- Datum: the elbow hinge's axis, with the forearm set to 325 mm from elbow to wrist; x runs to the hand.
- The part slides in the forearm's tube to suit the wearer, and carries the pivot in which the forearm twists. It belongs to a worn measuring suit.
- Tube: bore 10.1 mm from x = 52 to 146, with a slot 5.05 mm wide from x = 56.5 to 121.5 on one side. The part must slide 35 mm in and 25 mm out, and not turn.
- Pivot: bearings of 8 mm bore at x = 195.5–200.5 and 210.5–215.5.
- Stop lug on the pivot's sleeve: x = 188–195, radius 9.55 to 12.5, leaving 240° to a stop 4 mm wide.
- A 6 × 2.5 mm magnet faces a sensor board at x = 221, with a chip 0.9 mm high.
- Bending at the first bearing: 4.4 N m.
- Needed: 40 a year, for indoor use.

One turned bar does both jobs: 10 mm where it slides, 8 mm where the bearings sit, 131.5 mm long.

The weakest place is the cross hole for the stop pin, at x = 190.4. A 10 mm bar with a 4 mm hole keeps about 40 mm³ of section modulus, and 4.6 N m there gives about 115 MPa. Stainless 303 takes that, needs no coating on a sliding surface and turns cleanly.

The rod begins at x = 88. Pushed in by 35 mm it stops 1 mm short of the bore's floor; drawn out by 25 mm it still has 33 mm in the tube. A 5 mm pin pressed in at x = 94 runs in the slot, where it stops both twist and stroke.

The bearings sit against the 10 mm shoulder, and an E-clip in a groove holds them from behind. The end at x = 219.5 has the magnet's pocket, and leaves 0.6 mm to the chip.

CAD program (build123d, mm):

```python
"""Forearm rod."""

from build123d import *

BEARING = (8, 16, 5)
CLIP = (6, 12, 0.7)
GROOVE_PLAY = 0.05
MAGNET = (6, 2.5)
GLUE_PLAY = 0.1
LEAD_IN = 0.3
DOWEL_PRESS = 0.02
CROSS_PIN = 4
SHAFT_SHOULDER, SHAFT_NOSE = 10, 4  # of a twist pivot; the nose reaches past the last bearing
CROSS_PIN_AT = -4.6
FIRST_BEARING = 0.5
CARTRIDGE_LONG = 20
TWIST_SEAT = FIRST_BEARING + CARTRIDGE_LONG
SMALL_PIN = (5, 10)
ROD_D, ROD_FROM, FORE_GUIDE, FORE_SLEEVE = 10, 88, 94, 195


def half_section(points, axis=Axis.Z):
    """The face to revolve, from (radius, place along the axis)."""
    corners = [(r, 0, h) if axis == Axis.Z else (h, r, 0) for r, h in points]
    return Face(Wire.make_polygon(corners))


def shaft_nose(journal, clip, magnet, clip_at, end):
    """The rod's end at the sensor: the E-clip's groove behind the last bearing, then the magnet's pocket."""
    r, groove, pocket, flank = journal / 2, clip[0] / 2, (magnet[0] + GLUE_PLAY) / 2, clip_at + clip[2] + GROOVE_PLAY
    return [(r, clip_at), (groove, clip_at), (groove, flank), (r, flank),
            (r, end - LEAD_IN), (r - LEAD_IN, end), (pocket, end), (pocket, end - magnet[1]), (0, end - magnet[1])]


def pin_hole(d):
    """The reamed hole into which a dowel is pressed."""
    return round(d - DOWEL_PRESS, 2)


def twist_journal(mouth):
    """From the shoulder on, the shaft that runs in a sleeve whose mouth is there."""
    return [(SHAFT_SHOULDER / 2, mouth + FIRST_BEARING), (BEARING[0] / 2, mouth + FIRST_BEARING), *shaft_nose(BEARING[0], CLIP, MAGNET, mouth + TWIST_SEAT, mouth + TWIST_SEAT + SHAFT_NOSE)]


with BuildPart() as rod:
    revolve(half_section([(0, ROD_FROM), (ROD_D / 2 - 0.5, ROD_FROM), (ROD_D / 2, ROD_FROM + 0.5), *twist_journal(FORE_SLEEVE)], Axis.X), Axis.X)
    for x, d in ((FORE_GUIDE, SMALL_PIN[0]), (FORE_SLEEVE + CROSS_PIN_AT, CROSS_PIN)):
        with Locations((x, 0, 0)):
            Cylinder(pin_hole(d) / 2, ROD_D + 2, mode=Mode.SUBTRACT)

result = rod.part
```
